A fascia has to cover the lower front of a benchtop freeze dryer, hold its touch screen and let warm air out; 300 a year. x is from the cabinet's centre, y back from its front sheet, z from the bench. The sheet has 5.5 mm holes at x -303, -115, 130 and 295 (z 215), and an air opening from x -30 to 160 (z 235 to 251). The panel below ends at z 179 and x ±318.5; its face is at y -22, but left of x -48 it bows out to a 410 mm radius about x -235, y 343. The screen is 122 x 75 x 9 mm, shows 110 x 68 mm, and sits near x -224 for standing users in wet gloves. A film 260 x 92 mm surrounds it. Stay inside 644 mm width, y -75 and z 280, under the door.

A piece 644 mm wide would need a large injection tool, which 300 a year hardly repay. Cast polyurethane gives the same shape from a cheap two-part tool that opens toward the front. The wall is 3 mm nearly everywhere, so it cures and shrinks evenly.

On the left a pod follows the bow of the panel below. Its face leans back 36 degrees, toward the eyes of someone standing, and is flat, so the film lies flat on it. The window is 110 x 68 mm; the larger screen is glued behind its edge.

On the right the fascia is only 27 mm deep. Its top edge is bevelled and carries five air slots of 33 x 9 mm, in front of the sheet's opening.

In front, the wall passes 2 mm outside the lower panel and overlaps its top edge by at least 3 mm, which hides the cut edge. Under the screen the lower edge sweeps down to z = 134.

Four 10 mm posts reach back to the sheet. Each has a 3.4 mm hole, 14 mm deep, for a tapping screw from behind, so none shows.

CAD program (CadQuery, mm):

```python
"""Fascia."""

import cadquery as cq
from math import cos, radians, sin, tan

WIDTH = 644
SIDE = WIDTH / 2
BOW_X = -235
BOW_Y = 343
BOW_R = 410
LOWER_Y = -22
FASCIA_WALL, FASCIA_Y, FASCIA_TOP, FASCIA_EDGE, FASCIA_FOOT, FASCIA_FLAT, POD_FOOT, POD_X = 3, -27, 262, 242, 176, -5, 134, -47
SLOPE = 36
SCREEN_X = -224
SCREEN_DOWN = 23
SCREEN = (110, 68)
RIGHT = (1, 0, 0)
SCREEN_PLANE = cq.Plane((SCREEN_X, FASCIA_Y, FASCIA_EDGE), RIGHT, (0, -cos(radians(SLOPE)), sin(radians(SLOPE))))
AIR_SLOTS, AIR_SLOT = [-10 + 37.5 * i for i in range(5)], 33
FASCIA_BOSSES = [(-303, 215), (-115, 215), (130, 215), (295, 215)]


def fascia_body(wall):
    """The fascia's outside, or with a wall the room in it."""
    edge, top, radius = SIDE - wall, FASCIA_TOP - wall, BOW_R + LOWER_Y - FASCIA_Y - wall
    lean, drop = tan(radians(SLOPE)), wall / sin(radians(SLOPE))
    bow = cq.Workplane("XY").center(BOW_X, BOW_Y).circle(radius).extrude(top)
    slope = (
        cq.Workplane("YZ")
        .polyline([(0, 0), (0, top), (FASCIA_Y + (top + drop - FASCIA_EDGE) * lean, top), (FASCIA_Y + (drop - FASCIA_EDGE) * lean, 0)])
        .close()
        .extrude(WIDTH, both=True)
    )
    pod = (
        cq.Workplane("XY")
        .box(edge + POD_X - wall, 100, top, centered=False)
        .translate((-edge, -100, 0))
        .intersect(bow)
        .edges("<(1, 1, 0)")
        .fillet(8 - wall)
        .intersect(slope)
    )
    body = (
        cq.Workplane("YZ")
        .workplane(offset=POD_X - 10)
        .polyline([(0, 0), (0, top), (FASCIA_FLAT + wall / 3, top), (FASCIA_Y + wall, FASCIA_EDGE - wall / 2), (FASCIA_Y + wall, 0)])
        .close()
        .extrude(edge - POD_X + 10)
        .faces(">X")
        .edges()
        .filter(lambda e: e.Center().y < -1 and e.Center().z > 1)
        .fillet(5 - wall)
    )
    return body.union(pod)


bosses = cq.Workplane("XZ").pushPoints(FASCIA_BOSSES).circle(10 / 2).extrude(80)
fascia = fascia_body(0).cut(fascia_body(FASCIA_WALL).cut(bosses))

# the lower edge sweeps down under the screen
below = (
    cq.Workplane("XZ")
    .moveTo(POD_X, FASCIA_FOOT)
    .radiusArc((-300, POD_FOOT), 740)
    .lineTo(-WIDTH, POD_FOOT)
    .lineTo(-WIDTH, -1)
    .lineTo(WIDTH, -1)
    .lineTo(WIDTH, FASCIA_FOOT)
    .close()
    .extrude(100)
)
fascia = fascia.cut(below)

air_slots = (
    cq.Workplane(cq.Plane((0, FASCIA_Y, FASCIA_EDGE), RIGHT, (0, FASCIA_EDGE - FASCIA_TOP, FASCIA_FLAT - FASCIA_Y)))
    .pushPoints([(x, 9) for x in AIR_SLOTS])
    .rect(AIR_SLOT - 2 * 1.5, 9 - 2 * 1.5)
    .offset2D(1.5)
    .extrude(FASCIA_WALL + 1, both=True)
)
screen = (
    cq.Workplane(SCREEN_PLANE)
    .center(0, -SCREEN_DOWN)
    .rect(SCREEN[0] - 2 * 2, SCREEN[1] - 2 * 2)
    .offset2D(2)
    .extrude(FASCIA_WALL + 1, both=True)
)
screw_holes = cq.Workplane("XZ").pushPoints(FASCIA_BOSSES).circle(3.4 / 2).extrude(14)

result = fascia.cut(air_slots).cut(screen).cut(screw_holes)
```
